This part closes the rear of a drone's electronics bay against dust and drips, and carries the battery socket.

Take the craft's centre as origin, y rearward, z up from the lower plate. The upper plate is 40 mm above it. Both plates' rear edge is at y = 91 and runs with 20 mm radii into two arms, 49° from the cross axis and 32 mm wide. Other parts begin 111 mm out along the arms. Two round standoffs, 5 mm across, stand at x = ±45, y = 84, and clamp the plates.

The socket's body is 30 × 15 mm, centred at x = 0, z = 24.5. Its flange lies against the inside, with M3 threads 39 mm apart. Plugging in pushes it forward with 50 N. The bay gets warm. Sixty a year.

At 60 a year a curved wall is best printed, here in ASA for the warmth. It stands upright on the printer, so the lugs need no support and the plug's push bends it along the layers, not across them. Only the socket's window needs support.

The wall is 1.8 mm thick and follows the plates' edge 0.2 mm inside it. Two 9 mm lugs drop over the standoffs with 0.3 mm of play all round. It is 39.6 mm high, so the plates clamp the standoffs and not the plastic.

The plug's 50 N reaches the wall at two screws, each 25.5 mm from a standoff: 25 × 25.5 = 638 N mm. Beside the window only 24 mm of height is left. At 1.8 mm that would mean 49 MPa, too much for a print. I thicken the wall to 4 mm between the lugs, which brings it to 10 MPa.

The part in CadQuery (millimetres):

```python
"""Rear wall. Carries the battery socket, and is thickened between its lugs for the plug's push"""

from math import asin, atan2, cos, sin
import cadquery as cq

PLATE_T = 1.5
SLOT_PLAY = 0.3
M3_HOLE = 3.2
MOTOR_X, MOTOR_Y = 157, 181
ARM_ANGLE = atan2(MOTOR_Y, MOTOR_X)
DECK_Z, FRAME_GAP = 136, 40
CEILING_Z = DECK_Z - PLATE_T
FLOOR_Z = CEILING_Z - FRAME_GAP
DECK_X, DECK_Y, DECK_R = 80, 91, 20
ARM_W = 32
STANDOFF_D = 5
END_STANDOFFS = [(-45, 84), (45, 84)]
SIDE_STANDOFFS = [(72, -52), (72, 0), (72, 52)]
WALL, WALL_LUG_D, WALL_H = 1.8, 9, FRAME_GAP - 0.4
WEB_L = 107
ARM_WEB_TO = 218
SOCKET_Z = 119
SOCKET = (30, 15)
SOCKET_SCREWS = 39
SOCKET_WALL = 4

# Centre of the bend from the deck's edge into the arm, along the arm and in the deck's frame
BEND_OFFSET = ARM_W / 2 + DECK_R
BEND_ALONG = (DECK_Y + DECK_R - BEND_OFFSET * cos(ARM_ANGLE)) / sin(ARM_ANGLE)
BEND_X = BEND_ALONG * cos(ARM_ANGLE) - BEND_OFFSET * sin(ARM_ANGLE)
BEND_Y = DECK_Y + DECK_R
WALL_END = ARM_WEB_TO - WEB_L - 0.5


def on_bend(radius, share):
    """A point on the bend, at a share of the way from the straight to the wall's end."""
    angle = share * (ARM_ANGLE + asin((WALL_END - BEND_ALONG) / radius))
    return BEND_X + radius * sin(angle), BEND_Y - radius * cos(angle)


outer_r = DECK_R + 0.2
inner_r = outer_r + WALL

# The stretch of the deck's edge between two arms, with a lug round each of its standoffs
half = (
    cq.Workplane("XY")
    .moveTo(0, BEND_Y - inner_r)
    .lineTo(*on_bend(inner_r, 0))
    .threePointArc(on_bend(inner_r, 0.5), on_bend(inner_r, 1))
    .lineTo(*on_bend(outer_r, 1))
    .threePointArc(on_bend(outer_r, 0.5), on_bend(outer_r, 0))
    .lineTo(0, BEND_Y - outer_r)
    .close()
    .extrude(WALL_H)
)
lug = cq.Workplane("XY").center(*END_STANDOFFS[1]).circle(WALL_LUG_D / 2).extrude(WALL_H)
neck = (
    cq.Workplane("XY")
    .center(*END_STANDOFFS[1])
    .rect(WALL_LUG_D / 2, DECK_X - SIDE_STANDOFFS[0][0] - WALL, centered=(True, False))
    .extrude(WALL_H)
)
wall = half.union(lug).union(neck).mirror("YZ", union=True)

thickening = cq.Workplane("XY", origin=(0, DECK_Y - 0.2 - SOCKET_WALL, 0)).box(
    2 * END_STANDOFFS[1][0] - WALL_LUG_D + WALL, SOCKET_WALL, WALL_H, centered=(True, False, False)
)
standoffs = (
    cq.Workplane("XY")
    .pushPoints(END_STANDOFFS)
    .circle(STANDOFF_D / 2 + SLOT_PLAY)
    .extrude(WALL_H)
)

socket_plane = cq.Workplane("XZ", origin=(0, DECK_Y, SOCKET_Z - FLOOR_Z))
socket = (
    socket_plane
    .rect(SOCKET[0] + 0.6, SOCKET[1] + 0.6)
    .extrude(2 * SOCKET_WALL)
    .edges("|Y")
    .fillet(2)
)
screws = (
    cq.Workplane("XZ", origin=(0, DECK_Y, SOCKET_Z - FLOOR_Z))
    .pushPoints([(-SOCKET_SCREWS / 2, 0), (SOCKET_SCREWS / 2, 0)])
    .circle(M3_HOLE / 2 + 0.1)
    .extrude(2 * SOCKET_WALL)
)

result = wall.union(thickening).cut(standoffs).cut(socket).cut(screws)
```
